- Carries the ceramic ferrule of an LC fibre plug and lets it give way under spring force.
- All positions are from the plug's front face, positive toward the cord, at rest.
- Ferrule: Ø1.249, 6.4 long, tip at −1.8. It must stay true to the axis and never come loose.
- Housing: a 45° conical seat opens from Ø2.4 at 3.5 into a hexagonal pocket, 3.0 across flats. The ferrule may not spin.
- Spring: Ø2.68 outside, Ø1.92 inside, front end at 5.6, pushing forward with 4.8 to 6.3 N.
- Travel: 1.0 backward, then a stop against a flat face at 6.6 with a Ø2.85 hole. The hole narrows to 2.1 at 12.4.
- A soft tube, bore 1.5 and wall 0.15, pushes on from behind inside the spring.
- Fibre with its buffer is Ø0.9 and enters from the rear.
- 200,000 a year.

Cone, ferrule seat and rear spigot must share one axis, so I turn all three from 2.8 hexagon bar in a single chucking, front end outward. The chamfer inside the spigot's end is cut in the lathe's second spindle, once the piece is parted off. C360 brass cuts cleanly at this size. It is nickel plated, and the ferrule's seat is reamed afterwards so that it stays at 1.235, a press fit of 0.014 over about 1.3 of length.

The bar supplies the flats that stop rotation, with 0.1 a side in the pocket. The front is a 45° cone that centres itself on the housing's seat. The hexagon's corners, 3.23 across, overlap the 2.85 hole by 0.19 each and make the rear stop; the flats alone would slip inside.

The spigot is 1.56 across, so the 1.5 tube stretches by 4 % and holds, and still passes inside the spring. It is 3.4 long and stays clear of the narrow bore at full travel. A 0.95 hole takes the buffered fibre, and chamfers lead tube and fibre on.

CAD program (CadQuery, mm):

```python
"""LC flange."""

import cadquery as cq

LC_FERRULE_L = 6.4
CATCH_Z = 8.6
FERRULE_TO_CATCH = 10.4
LC_TIP_Z = CATCH_Z - FERRULE_TO_CATCH
FLANGE_AF = 2.8
FLANGE_Z = 3.2
FLANGE_END = 5.6
CONE_D = 1.8
CONE_L = 0.85
FLANGE_SEAT_D, FLANGE_SEAT_Z, FLANGE_MOUTH_D, FLANGE_BORE = 1.235, LC_TIP_Z + LC_FERRULE_L, 1.4, 0.95  # the ferrule is pressed in
SPIGOT_D, SPIGOT_END, SPIGOT_CHAMFER = 1.56, 9.0, 0.1


def spin(profile):
    """Revolves a profile, closed to the axis at both ends."""
    points = [(0, profile[0][1]), *[(d / 2, z) for d, z in profile], (0, profile[-1][1])]
    return cq.Workplane("XZ").polyline(points).close().revolve(360, (0, 0, 0), (0, 1, 0))


def rod(d, z0, z1):
    return cq.Workplane("XY", origin=(0, 0, z0)).circle(d / 2).extrude(z1 - z0)


def hexagon(af, z0, z1):
    return cq.Workplane("XY", origin=(0, 0, z0)).polygon(6, af, circumscribed=True).extrude(z1 - z0)


def cone(z0, z1):
    """The 45 degree seat that flange and housing share."""
    return spin([(CONE_D + 2 * (z0 - FLANGE_Z), z0), (CONE_D + 2 * CONE_L, FLANGE_Z + CONE_L), (CONE_D + 2 * CONE_L, z1)])


bore = spin([(FLANGE_MOUTH_D, FLANGE_Z), (FLANGE_SEAT_D, FLANGE_Z + (FLANGE_MOUTH_D - FLANGE_SEAT_D) / 2), (FLANGE_SEAT_D, FLANGE_SEAT_Z),
             (FLANGE_BORE, FLANGE_SEAT_Z), (FLANGE_BORE, SPIGOT_END)])

piece = (
    cone(FLANGE_Z, FLANGE_END)
    .intersect(hexagon(FLANGE_AF, FLANGE_Z, FLANGE_END))
    .union(rod(SPIGOT_D, FLANGE_END, SPIGOT_END))
    .cut(bore)
    .faces(">Z")
    .edges()
    .chamfer(SPIGOT_CHAMFER)
)

result = piece
```
